Two identical upright plates, 644 mm apart, join a sweeper's deck, rear wheels and roller. Positions are (x rearward, z above ground), in mm.

- Deck underside: z 429, x 213–1545. Front cross tubes: x 205–387, z 322–372, on a plate whose underside is z 312.
- Brush pivot bar: 25.4 diameter, (500, 238).
- Roller pivot (580, 285): 50 pilot, four M6 at radius 35, diagonal.
- Roller: 280 diameter, (766, 185), withdrawn sideways. Its 25 × 38 bar at (612, 385) swings 34° down about the pivot.
- Rear axle (1191, 122.5): 30 spigot, three M10 at radius 33 (90°, 210°, 330°). Load: 2,400 N, 61 outboard.
- Axle beam: tube 50.8 wide, 25.4 high, 2.1 wall, centred on (1191, 84), welded between the plates.
- Cover: M6 threads (872, 324), (611, 108), (918, 140); its nuts, 11 across, stand 4 into the plate at z 76, x 596, 648, 915.
- M6 passages: (970, 270), (1427, 148); z 374, x 965, 1150, 1330, 1510. M12 switch: (952, 315).
- Side brush: keep x < 465 free below z 300.
- 600 yearly.

One flat plate can hold every axis, so their distances come from a single laser cut and not from welding.

The wheel stands 61 mm outboard and twists the plate with 2,400 N × 0.061 m = 146 N·m. Alone, the 130 mm of plate between the two windows above the axle would see 146,400 / (130 × 4.76² / 6) = 298 N/mm², which leaves too little for kerbs and potholes. The axle beam is several times stiffer and takes most of it; even with all of it, the tube's 2,400 mm³ would see only 61 N/mm². I take S355, which yields half as high again as S235, at 4.76 mm. That also gives M6 threads nearly five turns.

The outline follows the neighbours. The front is cut up to z 312 for the side brush, and a tongue reaches down to hold the pivot bar. At the axle the lower edge drops to z 68, so that there is plate below the spigot hole and its bolts, and for the axle beam's weld.

The roller's cut-out is 292 mm across and open below. It clears the roller by 6 mm, so the brush comes out through it. Hands reach in there too, and the bare cut would leave two points of 33° at the lower edge, so both are rounded by 3 mm. Its laser-cut edges would still be sharp: I have them broken by 0.3 mm on both faces before painting, which the program gives as a note. A six-cornered window above the pivot lets the cradle's bar swing. Two windows of 140 mm, above the axle on either side, save about 0.7 kg each.

Axle bolts get 11 mm holes. The spigot's 30.3 mm hole centres the axle.

CAD program (FreeCAD, mm):

```python
"""Side plate, drawn lying flat: y is the height above ground, and the thickness runs along z."""

import math
import FreeCAD as App
import Part
from FreeCAD import Vector

SIDES = (-1, 1)
SHEET = 3.04
PLATE = 4.76
CLEAR = {3: 3.4, 4: 4.5, 6: 6.6, 8: 9, 10: 11, 12: 13}
CORNER_SCREW = (1436, 148)


def polar(radius, *angles):
    return [(radius * math.cos(math.radians(a)), radius * math.sin(math.radians(a))) for a in angles]


def outline(points):
    """A face through (x, y) corners. A third number rounds a corner."""
    corners = [Vector(p[0], p[1], 0) for p in points]
    edges, reached = [], []
    for k, p in enumerate(points):
        start = crown = end = corners[k]
        if len(p) == 3:
            back = (corners[k - 1] - start).normalize()
            on = (corners[(k + 1) % len(points)] - start).normalize()
            half = back.getAngle(on) / 2
            leg = p[2] / math.tan(half)
            crown = start + (back + on).normalize() * (p[2] / math.sin(half) - p[2])
            start, end = start + back * leg, start + on * leg
        reached.append((start, crown, end))
    for a, b in zip(reached, reached[1:] + reached[:1]):
        if (a[2] - a[0]).Length > 1e-6:
            edges.append(Part.Arc(*a).toShape())
        if (b[0] - a[2]).Length > 1e-6:
            edges.append(Part.LineSegment(a[2], b[0]).toShape())
    return Part.Face(Part.Wire(edges))


def rounded(length, width, radius, about=(0, 0)):
    return [(about[0] + i * length / 2, about[1] + j * width / 2, radius) for i, j in ((-1, -1), (1, -1), (1, 1), (-1, 1))]


def plate(edge, thick, *holes, windows=()):
    """A flat piece: its edge, round holes as (diameter, centres), and windows."""
    up = Vector(0, 0, 1)
    cutters = [outline(window).extrude(up * thick) for window in windows]
    for diameter, centres in holes:
        for x, y in centres:
            # The seam faces down, so a hole that opens through the bottom edge keeps its wall in one piece
            base = Vector(x, y, -1)
            cutters.append(Part.makeCylinder(diameter / 2, thick + 2, base).rotated(base, up, -90))
    return outline(edge).extrude(up * thick).cut(cutters)


WHEEL_D = 245
AXLE_Z = WHEEL_D / 2
REAR_X = 1191
DECK_TOP = 432
DECK_UNDER = DECK_TOP - SHEET
HEAD_PLATE_Z = 312
MOTOR_BOLTS = polar(35, 45, 135, 225, 315)
MOTOR_PILOT = 50
STUB_BOLTS = polar(33, 90, 210, 330)
BRUSH_PIVOT = (500, 238)
PIVOT_D = 25.4
ROLLER = (766, 185)
ROLLER_D = 280
ROLLER_PIVOT = (580, 285)
SKIRT_X = (580, 951)
SKIRT_SCREWS = [(x, 76) for x in (596, 648, 800, 915)]
COVER_SCREWS = [(872, 324), (611, 108), (918, 140)]
SLIDE_Z = 374
SLIDE_SCREWS = (965, 1150, 1330, 1510)
BAY_END = 1535
HOPPER_SWITCH = (952, 315)


def shifted(points, by):
    return [(by[0] + x, by[1] + y) for x, y in points]


SIDE_STAYS = [(942, 270), (CORNER_SCREW[0] - 37, CORNER_SCREW[1])]
STAY_SCREW = 28

edge = [(198, DECK_UNDER), (198, HEAD_PLATE_Z, 6), (470, HEAD_PLATE_Z, 20), (475, 215, 15), (528, 190, 10), (535, 135, 10), (SKIRT_X[0], 100, 10), (SKIRT_X[0], 73), (SKIRT_X[0] + 15, 62),
        (SKIRT_X[1], 62), (SKIRT_X[1], 105, 10), (REAR_X - 80, 105, 20), (REAR_X - 40, 68, 10), (REAR_X + 40, 68, 10), (REAR_X + 80, 105, 20), (1425, 105, 20),
        (BAY_END, 225, 20), (BAY_END, DECK_UNDER)]
windows = [[(595, 362, 5), (640, 320, 5), (672, 322, 5), (700, 345, 5), (690, 408, 5), (595, 408, 5)],  # the cradle's bar swings here
           *(rounded(140, 140, 25, (REAR_X + s * 135, 255)) for s in SIDES)]

result = plate(edge, PLATE, (ROLLER_D + 12, [ROLLER]), (MOTOR_PILOT + 0.3, [ROLLER_PIVOT]), (CLEAR[6], shifted(MOTOR_BOLTS, ROLLER_PIVOT)), (PIVOT_D + 0.3, [BRUSH_PIVOT]),
               (30.3, [(REAR_X, AXLE_Z)]), (CLEAR[10], shifted(STUB_BOLTS, (REAR_X, AXLE_Z))), (6, COVER_SCREWS), (13, [SKIRT_SCREWS[k] for k in (0, 1, 3)]),
               (12.5, [HOPPER_SWITCH]), (CLEAR[6], shifted(SIDE_STAYS, (STAY_SCREW, 0)) + [(x, SLIDE_Z) for x in SLIDE_SCREWS]), windows=windows)

# Hands reach through the roller's cut-out: its two points are rounded here, and its edges are broken by 0.3 mm on both faces before painting.
points = [line for line in result.Edges if line.BoundBox.ZLength > PLATE / 2
          and line.CenterOfMass.y < 63 and abs(line.CenterOfMass.x - ROLLER[0]) < ROLLER_D / 2]
result = result.makeFillet(3, points)
Part.show(result)
```
